An extension spring carries part of a band saw's falling frame. Its lower end hooks into an M10 eye bolt, whose nuts set the feed force. The bracket ties this eye bolt to the saw's swivelling arm.

- Arm: a flat cast wall, 10 mm thick, with one M8 thread right through it. This hole is the datum.
- Eye bolt: 35 mm from the hole, on the side away from the spring, its axis stands 29 mm out from the wall. From there it runs back over the hole toward the spring, and leaves the wall at 20°.
- Nuts: 16 mm across flats, one on each side of the bracket. They need flat seats and room for a spanner.
- Pull: along the eye bolt, up to 1.9 kN with the spring drawn right up. It rises and falls with every cut.
- Surroundings: coolant mist and chips.
- Quantity: 1,500 a year.

The pull runs along the wall but 29 mm and more away from it, so the bracket is mainly bent. I make it an angle of 8 mm S235 plate, 32 mm wide, with a foot on the wall and a leg for the eye bolt. The two stand at 110°, not 90, so that the leg is square to the pull and both nuts seat flat.

The foot is weakest at its screw hole, where the pull has a lever of 36 mm: 1,900 × 36 / (23 × 8² / 6) = 279 MPa. If the screw's head takes none of it, that passes the yield point of 235, so the bracket must be tested with the spring drawn right up. In 6 mm plate it would be 496.

The foot reaches 18 mm past its screw toward the spring. The pull presses this toe on the wall, and the screw holds the other side down.

The inside radius is 12 mm. The eye bolt's 11 mm hole lies far enough along the leg for its nut to clear the bend. Both holes are close to the bend and would be drawn out of shape, so they are drilled after bending.

The model, in CadQuery:

```python
"""Spring bracket.

The arm's wall is the plane y = 0. The datum, the screw hole, lies on it at x = -26, and the spring is toward -x.
"""

import math

import cadquery as cq

CLEAR = {3: 3.4, 4: 4.5, 5: 5.5, 6: 6.6, 8: 9, 10: 11, 12: 12.5, 16: 16.5}
EYE_SKEW = 20
EYE_OFFSET = 27
EYE_BRACKET_T = 8
EYE_SCREW_X = -26
EYE_BRACKET_LEGS, EYE_BRACKET_W, EYE_BRACKET_R = (44, 42), 32, 12
skew = math.radians(EYE_SKEW)
EYE_LEG = cq.Plane(
    origin=(0, -EYE_BRACKET_T / 2, 0),
    xDir=(math.cos(skew), math.sin(skew), 0),
    normal=(0, 0, 1),
)  # the bracket's leg stands square to the spring's pull

foot, leg = EYE_BRACKET_LEGS
bend_x = EYE_BRACKET_T / 2 * math.tan(math.radians(90 - EYE_SKEW) / 2)

bracket = (
    cq.Workplane("XY")
    .polyline([
        (-foot, 0),
        (bend_x, 0),
        EYE_LEG.toWorldCoords((EYE_BRACKET_T / 2, -leg, 0)),
        EYE_LEG.toWorldCoords((-EYE_BRACKET_T / 2, -leg, 0)),
        (-bend_x, -EYE_BRACKET_T),
        (-foot, -EYE_BRACKET_T),
    ])
    .close()
    .extrude(EYE_BRACKET_W / 2, both=True)
    .edges(cq.selectors.NearestToPointSelector((bend_x, 0, 0)))
    .fillet(EYE_BRACKET_R + EYE_BRACKET_T)
    .edges(cq.selectors.NearestToPointSelector((-bend_x, -EYE_BRACKET_T, 0)))
    .fillet(EYE_BRACKET_R)
)

screw_hole = (
    cq.Workplane("XZ", origin=(EYE_SCREW_X, 0, 0))
    .circle(CLEAR[8] / 2)
    .extrude(EYE_BRACKET_T)
)
eye_hole = (
    cq.Workplane(cq.Plane(
        origin=EYE_LEG.toWorldCoords((-EYE_BRACKET_T, -EYE_OFFSET, 0)),
        xDir=(0, 0, 1),
        normal=EYE_LEG.xDir,
    ))
    .circle(CLEAR[10] / 2)
    .extrude(2 * EYE_BRACKET_T)
)

result = bracket.cut(screw_hole).cut(eye_hole)
```
